On top of a doner machine's drive shaft sits a hub that receives the spit's 40 mm round foot, chamfered 2 mm at its lower edge, passes 900 N and up to 39 N·m, and lifts off by hand for washing. Take the shaft's 35 mm shoulder as zero height: a 24.96 mm stub rises 11.5 mm from it, with a 6 × 40 mm cross pin at 6 mm. The foot sits on hardened balls: two of 8 mm, centred 21 mm up and 14 mm either side of the axis, and one of 10 mm on the axis, centred 20 mm up. A groove across the foot's underside drops over the two, and an 8 mm recess in its middle over the third. Staff lower a heavy cone up to 12 mm off centre, and it must still find its seat. Fat runs down the hub into a pan whose floor is 12.5 mm below zero; the pan's central collar, 64 mm outside and 61 inside, reaches 7.5 mm up and must stay dry within. Stay inside a diameter of 83 mm. 200 a year.

Catching the foot sets the upper half. A funnel widens from 41 mm to 61 mm over a height of 10 mm, and guides the foot's edge inward. The foot is 36 mm across below its chamfer, so the funnel catches it up to 12.5 mm off centre.

A funnel alone wouldn't bring it all the way. The balls' tops stand 3 mm above the floor, where a funnel that started at the floor would still be 47 mm wide, so the foot could come to rest on them 5.5 mm off centre; its recess finds the middle ball only within 4 mm. So the 41 mm wall rises straight for 6 mm from the floor, and the funnel starts above it. On top of the balls the foot reaches its full 40 mm at 5 mm above the floor, still within the straight wall. It therefore lands within 0.5 mm of the axis, and drops in when the spit is turned to its groove.

The rest is about fat. The hub is 78 mm across, and a 2 mm skirt hangs 8 mm below the shoulder, outside the pan's collar. A groove 9.5 mm deep, between 56 and 72 mm diameter, clears the collar by 2 mm above. Fat drips off the skirt into the pan and would have to climb to get inside.

It is turned from stainless 304 bar. A 25 mm bore centres it on the stub, and the weight rests on the shoulder. An open slot 6.1 mm wide drops over the cross pin, so no fastener has to be undone.

The ball seats are reamed 0.03 mm under size, for a press fit. The middle one leaves 3 mm of metal above the shaft's bore.

The model, in CadQuery:

```python
"""Spit hub."""

import cadquery as cq

SIDES = (1, -1)  # right, left
LEAD_IN = 0.5
TIGHT = 0.03
HUB_D = 78
HUB_Z = 264
HUB_PIN_Z = 270
HUB_PIN_L = 40
HUB_FLOOR = 286
BALL_R = 14
HUB_SKIRT = 8
HUB_GROOVE = (28, 36, 9.5)
FUNNEL = 10
WALL = 6  # straight, from the floor to the funnel: it centres the foot while that still stands on the balls
BALL_Z = HUB_FLOOR - 1


def holes(points, d, depth):
    """Round holes at points (x, y), down from the floor."""
    return cq.Workplane("XY", origin=(0, 0, floor)).pushPoints(points).circle(d / 2).extrude(-depth)


floor, r, c, (inner, outer, deep) = HUB_FLOOR - HUB_Z, HUB_D / 2, LEAD_IN, HUB_GROOVE
hub = (
    cq.Workplane("XZ")
    .polyline([(0, 12), (12.5, 12), (12.5, c), (12.5 + c, 0), (inner, 0), (inner, deep), (outer, deep), (outer, 0), (r - 2, 0), (r - 2, -HUB_SKIRT), (r, -HUB_SKIRT),
               (r, floor + WALL + FUNNEL - 7.5), (r - 7.5, floor + WALL + FUNNEL), (20.5 + FUNNEL, floor + WALL + FUNNEL), (20.5, floor + WALL), (20.5, floor), (0, floor)])
    .close()
    .revolve(360, (0, 0, 0), (0, 1, 0))
    .cut(cq.Workplane("XY").slot2D(HUB_PIN_L + 6.5, 6.1, 90).extrude(HUB_PIN_Z - HUB_Z + 3.5))
    .cut(holes([(s * BALL_R, 0) for s in SIDES], 8 - TIGHT, HUB_FLOOR - BALL_Z + 4))
    .cut(holes([(0, 0)], 10 - TIGHT, HUB_FLOOR - BALL_Z + 6))
)

result = hub
```
